Sheet-metal service doors on our robot cell turn on two hidden pivots, one at the bottom and one at the top. We want one bush for both places: four per cell, 480 a year.

- Each bush is held against a fixed sheet by an M6 cap screw along the pivot axis. The screw's head is 10 mm across.
- The door has a 6 mm steel plate with a 12.3 mm hole at each pivot.
- At the bottom, the plate's underside must ride 4.5 mm above the fixed sheet.
- At the top, the plate's upper face is 5.5 mm below the fixed sheet.

The door weighs about 25 kg, with its centre 540 mm from the axis and its pivots 1.7 m apart. It swings 90°, perhaps weekly, and nobody will grease it. Oil mist is normal.

What the bottom pivot needs is a step: a collar that sets the height and a stem that guides the hole. Brass C360 runs dry against steel plate and turns quickly from bar, so the bush needs no lining and no grease.

The collar is 20 mm across and 4.5 mm high, exactly the height asked. The door's 245 N rests on a ring of about 180 mm², or 1.4 MPa. The stem is 12 mm, with 0.3 mm of play in the plate. Sideways it sees only 245 × 0.54 / 1.7 = 78 N.

Overall height is 12 mm, so the stem is 7.5 mm long. At the bottom it passes through the 6 mm plate and stands 1.5 mm proud. Turned over at the top, it leaves 1 mm between collar and plate, so the door never jams between its pivots, and the stem still reaches right through.

The 6.6 mm bore takes the M6 screw. Its head bears on the stem's end and stays clear of the door.

The model, in build123d:

```python
"""Pivot bush."""

import math
from collections import namedtuple
from build123d import *

ADD, CUT = Mode.ADD, Mode.SUBTRACT
X, Y, Z = Vector(1, 0, 0), Vector(0, 1, 0), Vector(0, 0, 1)
PITCH = {3: 0.5, 4: 0.7, 5: 0.8, 6: 1, 8: 1.25, 10: 1.5, 12: 1.75, 16: 2, 20: 2.5}  # ISO 261
CLEAR = {3: 3.4, 4: 4.5, 5: 5.5, 6: 6.6, 8: 9, 10: 11, 12: 13.5, 16: 17.5, 20: 22}  # ISO 273, medium
STOCK = 3  # machining allowance on castings
LEAD_IN = 0.5
REAM_STOCK = 0.3
SINK = 1.5


def rect(u0, u1, v0, v1, r=0):
    return [(u0, v0, r), (u1, v0, r), (u1, v1, r), (u0, v1, r)]


def on_y(y, way=-1):
    """The plane across Y at y, with u = x and v = z."""
    return Side(Plane((0, y, 0), X, -Y), -way)


def on_z(z, way=1):
    """The plane across Z at z, with u = x and v = y."""
    return Side(Plane((0, 0, z), X, Z), way)


class Side(namedtuple("Side", "plane way")):
    """A face of a piece: a plane to draw on, and the side of it that lies in the open."""

    @property
    def out(self):
        return self.plane.z_dir * self.way

    def point(self, u=0, v=0, lift=0):
        return self.plane.from_local_coords((u, v, lift * self.way))

    def at(self, u=0, v=0, lift=0):
        return Plane(self.point(u, v, lift), self.plane.x_dir, self.out)

    def place(self, u=0, v=0, lift=0):
        return self.at(u, v, lift).location

    def moved(self, lift):
        return Side(Plane(self.point(lift=lift), self.plane.x_dir, self.plane.z_dir), self.way)


def corners(points, closed=True):
    """A polygon (u, v) or (u, v, radius) as a list of (start, middle, end) for each corner; a sharp one has the three alike."""
    out = []
    for k, point in enumerate(points):
        here, r = Vector(*point[:2]), point[2] if len(point) > 2 else 0
        if not r or not closed and k in (0, len(points) - 1):
            out.append((here, here, here))
            continue
        back, on = ((Vector(*points[j % len(points)][:2]) - here).normalized() for j in (k - 1, k + 1))
        half = math.radians(back.get_angle(on)) / 2
        out.append((here + back * (r / math.tan(half)), here + (back + on).normalized() * (r / math.sin(half) - r), here + on * (r / math.tan(half))))
    return out


def outline(points):
    """A face inside a polygon whose corners may be rounded."""
    turns, edges = corners(points), []
    for (a, m, b), (c, _, _) in zip(turns, turns[1:] + turns[:1]):
        if (a - b).length > 1e-6:
            edges.append(Edge.make_three_point_arc(a, m, b))
        if (b - c).length > 1e-6:
            edges.append(Edge.make_line(b, c))
    return Face(Wire(edges))


def drawn(shape):
    return outline(shape) if isinstance(shape, list) else shape


def prism(side, shape, length, mode=ADD):
    """Extrudes a sketch from a side: outward if length is positive."""
    extrude(side.plane * drawn(shape), abs(length), dir=side.out * math.copysign(1, length), mode=mode)


def turned(profile, place=Plane.XY, mode=ADD):
    """Revolves (radius, z) or (radius, z, corner radius) points about the place's z axis."""
    revolve(place * (Plane.XZ * outline(profile)), Axis(place.origin, place.z_dir), mode=mode)


def steps(outside, bore=(), edge=LEAD_IN):
    """A turned profile from (diameter, from z, to z) steps outside and in the bore, rising in z, with lead-in chamfers."""
    def lead(d, other, sign):
        """The radius at which a chamfer starts; a low step is all chamfer."""
        rise = math.inf if other is None else (d - other) * sign / 2
        return d and edge and rise > 0 and (other / 2 if rise < edge + 0.5 else d / 2 - sign * edge)

    def run(rows, sign):
        points = []
        for k, (d, z0, z1) in enumerate(rows):
            before, after = (rows[j][0] if 0 <= j < len(rows) else None for j in (k - 1, k + 1))
            low, high = (lead(d, other, sign) for other in (before, after))
            points += [(low, z0), (d / 2, z0 + edge)] if low else [(d / 2, z0)]
            points += [(d / 2, z1 - edge), (high, z1)] if high else [(d / 2, z1)]
        return list(dict.fromkeys(points))
    return run(outside, 1) + run(bore or [(0, outside[0][1], outside[-1][2])], -1)[::-1]


Seat = namedtuple("Seat", "side at d depth cored over fit", defaults=(0, 0, STOCK + 2, False))  # a round face or recess; cored: the hole that is there before
Pocket = namedtuple("Pocket", "side shape depth over", defaults=(0, STOCK + 2))
Groove = namedtuple("Groove", "side inner outer depth")


def machine(features):
    for f in features:
        if isinstance(f, Pocket):
            prism(f.side.moved(-f.depth), f.shape, f.depth + f.over, CUT)
            continue
        if isinstance(f, Groove):
            turned(rect(f.inner / 2, f.outer / 2, -f.depth, 1), f.side.at(), CUT)
            continue
        r, foot = f.d / 2, [(0, -f.depth), (f.d / 2, -f.depth)]
        if isinstance(f, Seat):
            top = [(r, -LEAD_IN), (r + LEAD_IN, 0), (r + LEAD_IN, f.over)] if f.fit else [(r, f.over)]
            turned([*foot, *top, (0, f.over)], f.side.at(*f.at), CUT)
            continue
        if f.kind == "tap":
            pitch = f.fine or PITCH[f.d]
            core, floor = r - pitch / 2, -f.depth - 3 * pitch
            foot = [(0, floor - core / math.tan(math.radians(f.tip / 2))), (core, floor), (core, -f.depth), (r, -f.depth)]
        elif f.kind == "ream":
            core, floor = round(f.d - REAM_STOCK, 1) / 2, -f.depth - 0.52
            foot = [(0, floor - core / math.tan(math.radians(f.tip / 2))), (core, floor), (core, -f.depth), (r, -f.depth)]
        elif f.kind in ("drill", "sunk"):
            foot[0] = (0, -f.depth - r / math.tan(math.radians(f.tip / 2)))
        top = [(r, -SINK), (r + SINK + f.over, f.over)] if f.kind == "sunk" else [(r, f.over)]
        tool = Solid.revolve(Plane.XZ * outline([*foot, *top, (0, f.over)]), 360, Axis.Z)
        add([f.side.at(*p) * tool for p in f.points], mode=CUT)


PANEL_T = 1.5
DOOR_GAP = (3, 4)
BUSH_HIGH = 12
PIVOT_BUSH = steps([(20, 0, DOOR_GAP[0] + PANEL_T), (12, DOOR_GAP[0] + PANEL_T, BUSH_HIGH)], [(CLEAR[6], 0, BUSH_HIGH)], 0.3)
CABINET_X, CABINET_Y, CABINET_TOP = (185, 700), (2312, 3370), 2000
Entry = namedtuple("Entry", "place wide high r rows cables")  # a rubber membrane with a hole for each cable; its z looks out of the cabinet
ROOF_WAY = (345, 2530)
ENTRIES = {"Cabinet grommet": Entry(on_y(CABINET_Y[0] + 2).place(540, 325), 200, 70, 20, 2, {"blow valve": 6, "drawer": 5, "earth": 5, "service door": 5, "in motor": 9, "in eye": 4, "out motor": 9, "out eye": 4, "signals": 10, "tool": 16, "motors": 22, "end eye": 4}),
           "Mains grommet": Entry(on_y(CABINET_Y[1] - 2, 1).place(350, 1850), 130, 60, 20, 2, {"pressure": 4, "station": 6, "machine stop": 7, "curtain": 6, "mains": 14, "machine": 10, "mains earth": 5, "panel earth": 5, "out curtain": 5}),
           "Roof grommet": Entry(on_z(CABINET_TOP - 2).place(*ROOF_WAY), 60, 60, 30, 2, {"camera": 6, "beacon": 5, "lamps 1": 5, "lamps 2": 5}),
           "Front grommet": Entry(Location(Plane((CABINET_X[0], CABINET_Y[0] + 30, 1320), Z, -X)), 160, 36, 12, 1, {"release": 6, "buttons": 6, "pendant": 8, "pendant stop": 5, "screen": 7, "door": 7, "guard lock": 5})}


def entry_holes(e):
    columns = math.ceil(len(e.cables) / e.rows)
    return {name: ((k // e.rows - (columns - 1) / 2) * round((e.wide - 20) / columns), (k % e.rows - (e.rows - 1) / 2) * 0.4 * e.high) for k, name in enumerate(e.cables)}


HERE = Location()


def spot(place, point=(0, 0, 0)):
    return [round(v, 4) for v in (place * Pos(*point)).position]


def heading(place, way=Z):
    return [round(v, 6) for v in (place * Pos(way)).position - place.position]


CABLES = []


def cable(d, finish, *runs):
    """Each run is a body, a place, and points in that place's axes."""
    stations = [(body, Vector(spot(place, tuple(p)))) for body, place, *points in runs for p in points]
    line = [point for _, point in stations]
    legs = [(b - a).normalized() for a, b in zip(line, line[1:])]
    ways = [(a + b).normalized() for a, b in zip(legs[:1] + legs, legs + legs[-1:])]
    CABLES.append({"d": d, "finish": finish, "through": [[body, [round(v, 1) for v in point], [round(v, 3) for v in way]] for (body, point), way in zip(stations, ways)]})


def lead(name, finish, inside, outside, *runs):
    """A cable that leaves the cabinet by its own hole in a membrane."""
    entry = next(e for e in ENTRIES.values() if name in e.cables)
    d, (u, v) = entry.cables[name], entry_holes(entry)[name]
    hole, out = [Vector(spot(entry.place, (u, v, z))) for z in (-12, -4, 6, 14)], Vector(heading(entry.place))
    before, after = (p + out * way * (10 + 2 * d) + (Vector(q) - p).normalized() * (5 + d) for p, q, way in ((hole[0], inside[-1], -1), (hole[-1], outside[0], 1)))
    cable(d, finish, ("cell", HERE, *inside, before, *hole, after, *outside), *runs)


profile = PIVOT_BUSH
cuts = ()

with BuildPart() as part:
    turned(profile)
    machine(cuts)

result = part.part
```
